- Fixed half of a cloth shear: a round blade, 108 mm across, turns against it.
- Datum: the floor of its pocket, below the round blade's axis. That axis is 58 mm up, and "ahead" is the cutting direction.
- Cloth arrives from ahead, sliding 10 mm above the floor. Nothing may stand higher.
- The edges must cross at 1 degree and overlap by 5 to 6 mm.
- A spring presses with 15 N, 42 mm ahead of the datum. The edges should meet with 3 to 5 N.
- A 2.5 mm dog point, 33 mm ahead and 3.5 mm up, keeps the piece in place.
- The pocket runs from 24 mm behind to 51 mm ahead. Its side wall next to the round blade can bear the piece's nose; it stands 0.5 mm past the flat face that the piece meets.
- It must stay sharp among lint. 300 a year.

A lasting edge calls for O1 tool steel, laser cut, hardened, and ground on both faces and at the bevel. It is 43 mm long and 2.8 mm thick, and lies from 5 to 48 mm ahead of the blade's axis.

The round blade's rim is 4 mm above the floor. A height of 9.5 mm stays under the cloth and reaches 5.5 mm above the rim's lowest point. The edges then cross 23.7 mm ahead.

The overlap sets the rear end. A piece 36 mm long with the same nose would begin 12 mm ahead, where the rim has already risen to 5.35 mm, so the edges would overlap by 4.15 mm at most, 0.85 mm too little. At 5 mm ahead the rim is 4.23 mm up, and the edges overlap by 5.3 mm.

The nose's place sets the pressure. The piece bears on the blade at the crossing and with its nose on the pocket's wall, and the spring stands between them. The edges receive 15 N x 6 / 24.3 = 3.7 N. The wall also sets the angle: 0.5 mm over 24.3 mm is 1.2 degrees, which rounds to the 1 degree asked.

The hole for the dog point is 3 mm, loose enough for the piece to swing onto the blade. The edge is ground to 60 degrees, which leaves it strong. Over the last 10 mm the nose slopes down by 2.5 mm, so that cloth rides up and does not catch.

CAD program (CadQuery, mm):

```python
"""Counter blade. Its cutting face at z = 0; the nose slopes, so that the cloth rides up.
x runs ahead from its rear end, 5 mm ahead of the brief's datum, and y up from the pocket's floor; POCKET_FLOOR and COUNTER_Z are heights over a plane 15 mm below that floor.
It bears on the blade where the edges cross and with its nose on the pocket's wall; the spring stands between them, and 3.7 of its 15 N press the edges together."""

import math
import cadquery as cq

PIN_HOLE = 3
POCKET_FLOOR = 15
COUNTER_L = 43
COUNTER_H = 9.5
COUNTER_T = 2.8
COUNTER_X = 5
COUNTER_PIN_X = 33
COUNTER_Z = 18.5
COUNTER_BEVEL = 60

bevel = (
    cq.Workplane("YZ")
    .polyline([(COUNTER_H, 0), (COUNTER_H, COUNTER_T), (COUNTER_H - COUNTER_T / math.tan(math.radians(COUNTER_BEVEL)), COUNTER_T)])
    .close()
    .extrude(COUNTER_L, both=True)
)

result = (
    cq.Workplane("XY")
    .polyline([(0, 0), (COUNTER_L, 0), (COUNTER_L, COUNTER_H - 2.5), (COUNTER_L - 10, COUNTER_H), (0, COUNTER_H)])
    .close()
    .extrude(COUNTER_T)
    .edges("|Z and <Y")
    .fillet(1)
    .cut(bevel)
    .faces(">Z")
    .workplane(origin=(COUNTER_PIN_X - COUNTER_X, COUNTER_Z - POCKET_FLOOR, COUNTER_T))
    .hole(PIN_HOLE)
)
```
